A quadcopter's radio receiver needs a place above the flight board. The datum is the midpoint between the board's two rear screws, with y toward the nose, in mm.

- The M2 screws stand upright at x ±12.75. The shelf rests on round spacers, 3.5 across, and a lock nut, 4 across flats, holds it down on each.
- The screws end 4.2 above the spacers, and each lock nut needs 2.2 of that.
- The receiver is 18 wide, 11 deep and weighs 0.9 g. It is centred at y 5.75 and fixed by a tape pad of 12 × 6.
- Battery leads carrying up to 50 A pass 0.4 below the shelf, and bend up to their socket within 0.1 of its lower front edge if that is left square. It must insulate.
- A hard landing gives about 31 g of shock.
- 1,500 a year; −10 to 40 °C.

With battery leads 0.4 mm below, a metal shelf would be one chafed wire away from a short circuit. Phenolic laminate insulates, and a flat shape can be routed from sheet without any tooling.

The load hardly counts: 0.9 g at 31 g of shock is 0.3 N. A sheet of 1 mm carries that, and leaves 3.2 mm of screw for a lock nut that needs 2.2.

The outline follows what it holds. In front it is 18 mm wide and ends level with the receiver's front edge, 11.25 mm ahead of the screws. At the back it spreads to two round ears of 2.4 mm radius, just enough to lie under the nuts' corners. Hollow curves join them along the sides and the rear. Two 2.2 mm holes take the screws, and the face between stays plain for the tape.

The battery leads bend up round the lower front edge. A sharp edge would be only 0.07 mm from them and could wear through their silicone. The lower edge is therefore rounded to 0.3 mm all round, which widens the gap to 0.15 mm and gives a lead that still touches nothing sharp to rub on. A corner-rounding cutter does this on the same router, with the sheet's underside up. The ears stay flat to 2.1 mm from the screws' axes, and the spacers reach only 1.75 mm. The shelf would also fit upside down, with its sharp edge to the leads, so it must be fitted with the rounded edge down.

The model, in CadQuery:

```python
"""Receiver shelf. Here the nose points to -y, the brief's datum lies at (0, -12.75), and z = 0 is the face that rests on the spacers."""

import math
import cadquery as cq

STACK = 25.5  # standard square of flight boards and video units
BOARD_Y = -25.5
M2_CLEAR = 2.2
SHELF_T = 1
EDGE_R = 0.3  # the battery leads bend up close to the lower front edge
SHELF_Y = -18.5
RECEIVER = (18, 11, 3)
CORNER_R = 1.5
EAR_R = 2.4


def pair(x, y):
    return [(x, y), (-x, y)]


def hollow_arc(a, ra, b, rb, hollow):
    """Start, middle and end of the concave arc that joins the round corner at a to the next, at b, in anticlockwise order."""
    a, b = cq.Vector(*a), cq.Vector(*b)
    gap, way = (b - a).Length, (b - a).normalized()
    out = cq.Vector(way.y, -way.x)
    run = ((ra + hollow) ** 2 - (rb + hollow) ** 2 + gap**2) / (2 * gap)
    centre = a + way * run + out * math.sqrt((ra + hollow) ** 2 - run**2)
    na, nb = (centre - a).normalized(), (centre - b).normalized()
    points = (a + na * ra, centre - (na + nb).normalized() * hollow, b + nb * rb)
    return [(p.x, p.y) for p in points]


front = SHELF_Y - RECEIVER[1] / 2
corners = pair(RECEIVER[0] / 2 - CORNER_R, front + CORNER_R)
ears = pair(STACK / 2, BOARD_Y + STACK / 2)

right = hollow_arc(corners[0], CORNER_R, ears[0], EAR_R, 25)
back = hollow_arc(ears[0], EAR_R, ears[1], EAR_R, 60)
left = hollow_arc(ears[1], EAR_R, corners[1], CORNER_R, 25)

shelf = (
    cq.Workplane("XY")
    .moveTo(corners[1][0], front)
    .lineTo(corners[0][0], front)
    .tangentArcPoint(right[0], relative=False)
    .threePointArc(right[1], right[2])
    .tangentArcPoint(back[0], relative=False)
    .threePointArc(back[1], back[2])
    .tangentArcPoint(left[0], relative=False)
    .threePointArc(left[1], left[2])
    .tangentArcPoint((corners[1][0], front), relative=False)
    .close()
    .extrude(SHELF_T)
    .faces("<Z")
    .edges()
    .fillet(EDGE_R)  # the lower edge, all round
)
holes = cq.Workplane("XY").pushPoints(ears).circle(M2_CLEAR / 2).extrude(SHELF_T)

result = shelf.cut(holes)
```
